A 40 mm servo motor lies across the robot's forearm and bends the wrist through a small toothed belt. Design what holds it there and lets the fitter set the belt.

All sizes start from the motor's axis and front face. Pilot: 30 mm wide, 2.5 mm high. Fixing: two M4 screws from the motor's side, opposite each other on a 46 mm circle, at 45° to the motor's sides. The forearm has a window for the motor, 45 mm along the belt and 42 mm across, and four M3 threads round it, 20 mm apart along the belt and 51 mm across.

The belt lies 20 mm in front of the motor's face. It pulls with up to 63 N in service and needs 3 mm of adjustment. The motor weighs 0.43 kg and swings with the forearm. One per robot, 200 a year.

A sliding plate is enough: it centres the motor, spans the window and locks with four screws. I mill it from 6061-T6, 5 mm thick, since it moves with the forearm and steel would add weight.

It measures 42 × 59 mm. Across the belt it overlaps the window by 8.5 mm on each side, and that is where it bears and where the screws sit. Along the belt it is shorter than the window, because nothing has to rest there.

The 30 mm bore goes right through and takes the pilot. Two M4 threads use the whole 5 mm of thickness.

The four slots are 3.4 mm wide for M3 screws and allow 3 mm of travel along the belt. They leave 2.3 mm of metal to the plate's edge, enough because the screws clamp by friction and do not bear on the slot.

CAD program (build123d, mm):

```python
"""Wrist motor plate."""

import math
from collections import namedtuple
from build123d import *

def polar(radius, angle, centre=(0, 0)):
    return centre[0] + radius * math.cos(math.radians(angle)), centre[1] + radius * math.sin(math.radians(angle))


def ring(diameter, count, first=0):
    return [polar(diameter / 2, first + 360 * k / count) for k in range(count)]


def grid(length, width, centre=(0, 0)):
    return [(centre[0] + i * length / 2, centre[1] + j * width / 2) for i in (-1, 1) for j in (-1, 1)]


CLEAR = {2.5: 2.7, 3: 3.4, 4: 4.5, 5: 5.5, 6: 6.6}
LEAD = 0.5  # lead-in of seats and spigots
Frame = namedtuple("Frame", "side corner flange pilot pilot_long holes screw shaft shaft_long key key_long encoder plate slots slot_screw")
FRAME_40 = Frame(40, 53, 5, 30, 2.5, ring(46, 2, 45), 4, 8, 25, 3, 14, 16, (42, 59, 5), grid(20, 51), 3)
TAKE_UP = 3
HERE = Location()
FLIP = Rot(180, 0, 0)


def turned(*profile):
    """A profile of (radius, z) revolved about z."""
    with BuildPart() as piece:
        with BuildSketch(Plane.XZ):
            Polygon(*profile, align=None)
        revolve(axis=Axis.Z)
    return piece.part


def spots(points, z, way=1, at=HERE):
    """Places on a face at height z that looks up (1) or down (-1)."""
    return [at * Pos(p[0], p[1], z) * (HERE if way > 0 else FLIP) for p in points]


def centre(z, way=1, at=HERE):
    return spots([(0, 0)], z, way, at)


def sink(places, *profile):
    tool = turned((0, profile[0][1]), *profile)
    with Locations(*places):
        add(tool, mode=Mode.SUBTRACT)


def drilled(places, d, depth):
    sink(places, (d / 2, 0), (d / 2, -depth), (0, -depth))


def bored(places, d, depth, lead=LEAD):
    sink(places, (d / 2 + lead, 0), (d / 2, -lead), (d / 2, -depth), (0, -depth))


frame = FRAME_40

thick = frame.plate[2]
with BuildPart() as piece:
    with BuildSketch():
        RectangleRounded(*frame.plate[:2], 7)
        with Locations(*frame.slots):
            SlotCenterToCenter(TAKE_UP, CLEAR[frame.slot_screw], mode=Mode.SUBTRACT)
    extrude(amount=thick)
    bored(centre(0, -1), frame.pilot, thick)
    drilled(spots(frame.holes, thick), frame.screw, thick)

result = piece.part
```
